In a small drone, a battery pack slides in from the tail under the electronics. Design the piece that separates the two and carries two of the boards. The yearly need is 50,000.

Datum: midpoint of the four rotors, on the floor; y to the nose, z up.

- Four shell posts end at z = 14.95, with pilots for 1.4 screws at x = ±15.7, y = -52 and -21.
- The pack is 28 wide and its top runs at z = 14.8. The top edge of its nose is chamfered by 0.65. The tail mouth at y = -66 is open up to z = 21.5, so the pack's nose can enter too high and must be guided down.
- Light board: underside at z = 23, holes at (0, -53) and (0, -45).
- Video module, 22 square from y = -31 to -9: underside at z = 23, holes at (±8, -21.5).
- A main board floats on rubber, at 140 Hz, with its underside at z = 17.7, from y = -17.8 to 31.8. It must not sink by more than 1 mm.
- The boards weigh under 6 g together. Every gram shortens the flight.

The load is only a few grams, so a 1 mm ABS plate is enough. It lies on the four posts at z = 14.95 and leaves the pack 0.15 of play.

At the tail a 45° ramp, 20 wide, rises by 6 mm to 0.55 under the mouth's top, which the chamfer on the pack's nose just clears. A pack that enters high slides down it into the tunnel.

All posts stand upward, so the mould parts on the underside and ramp and needs no slide. Four posts of 3 mm, with 1.1 pilot holes, take the screws of light board and video module. Two thinner ones at (±8, -29) support the module's rear end; its front end overhangs the screws by 12.5 mm.

A low rib across the plate ends 0.6 under the floating board and catches its tail end in a hard landing. The board's front end lies 24 mm ahead of this plate. On its rubber alone, a landing at 1 m/s sinks it by about 1000 / (2π × 140) = 1.1 mm, which misses the limit of 1 mm. So I ask the shell's designer for a 1 mm rib up to z = 17.1 under each front corner of the board, at (±14, 30.5), which stops that end after 0.6 mm too. The limit is met only with these two ribs in the shell. Four openings take out about 590 mm² of plate, or 0.6 g.

The part in OpenSCAD (millimetres):

```openscad
// The top of the battery's tunnel, which carries the light board and the video module

$fn = 96;
eps = 0.01;

WALL = 1.0;
DRAFT = 1.0;
SCREW_PILOT = 1.1;
SCREW_CLEAR = 1.6;
POST_D = 3;
PILOT_DEPTH = 3.7;
PACK_HALF = 14;
PACK_TOP = 14.8;
FLIGHT_Z = 17.7;
FLIGHT_Y = [-17.8, 31.8];
ROOF_Z = PACK_TOP + 0.15;
ROOF_Y = [-57.5, 8];
ROOF_RAMP = 6;
ROOF_RAMP_HALF = 10;
ROOF_SCREWS = [for (s = [1, -1], y = [-52, -21]) [s * (PACK_HALF + 1.7), y]];
LIGHT_Z = 23;
LIGHT_SCREWS = [[0, -53], [0, -45]];
VIDEO_Z = 23;
VIDEO_SCREWS = [[8, -21.5], [-8, -21.5]];
VIDEO_RESTS = [[8, -29], [-8, -29]];

// A box from ranges along x, y and z.
module block(x, y, z) {
    translate([x[0], y[0], z[0]])
        cube([x[1] - x[0], y[1] - y[0], z[1] - z[0]]);
}

// An upright pin or boss that has diameter d at its tip and widens toward its root.
module post(at, d, root, tip) {
    translate([at[0], at[1], root])
        cylinder(h = tip - root, r1 = d / 2 + (tip - root) * tan(DRAFT), r2 = d / 2);
}

// An upright cylinder between two heights.
module hole(at, d, z0, z1) {
    translate([at[0], at[1], z0])
        cylinder(h = z1 - z0, d = d);
}

module rounded_rectangle(at, size, r) {
    translate(at)
        offset(r = r)
            offset(delta = -r)
                square(size, center = true);
}

module plate() {
    difference() {
        union() {
            rounded_rectangle([0, (ROOF_Y[0] + ROOF_Y[1]) / 2],
                              [2 * PACK_HALF + 1.4, ROOF_Y[1] - ROOF_Y[0]], 2);
            for (at = ROOF_SCREWS)
                translate(at) circle(1.9);
        }
        for (at = ROOF_SCREWS)
            translate(at) circle(d = SCREW_CLEAR);
        rounded_rectangle([0, -3], [20, 15], 3);
        rounded_rectangle([0, -37], [20, 9], 3);
        for (x = [-7, 7])
            rounded_rectangle([x, -49.5], [6, 11], 2.5);
    }
}

// A ramp leads the pack's nose down from the tall mouth
module ramp() {
    y = ROOF_Y[0] - ROOF_RAMP;
    z = ROOF_Z + ROOF_RAMP;
    thick = 1.4 * WALL;
    rotate([90, 0, 90])
        linear_extrude(2 * ROOF_RAMP_HALF, center = true)
            polygon([[ROOF_Y[0], ROOF_Z], [ROOF_Y[0] + thick, ROOF_Z], [y, z + thick], [y, z]]);
}

module battery_roof() {
    root = ROOF_Z + WALL - eps;
    difference() {
        union() {
            translate([0, 0, ROOF_Z])
                linear_extrude(WALL)
                    plate();
            block([-10, 10], [FLIGHT_Y[0] + 0.6, FLIGHT_Y[0] + 1.6], [root, FLIGHT_Z - 0.6]); // stop under the floating board
            ramp();
            for (at = VIDEO_RESTS)
                post(at, POST_D - 0.8, root, VIDEO_Z);
            for (at = LIGHT_SCREWS)
                post(at, POST_D, root, LIGHT_Z);
            for (at = VIDEO_SCREWS)
                post(at, POST_D, root, VIDEO_Z);
        }
        for (at = LIGHT_SCREWS)
            hole(at, SCREW_PILOT, LIGHT_Z - PILOT_DEPTH, LIGHT_Z + eps);
        for (at = VIDEO_SCREWS)
            hole(at, SCREW_PILOT, VIDEO_Z - PILOT_DEPTH, VIDEO_Z + eps);
    }
}

battery_roof();
```
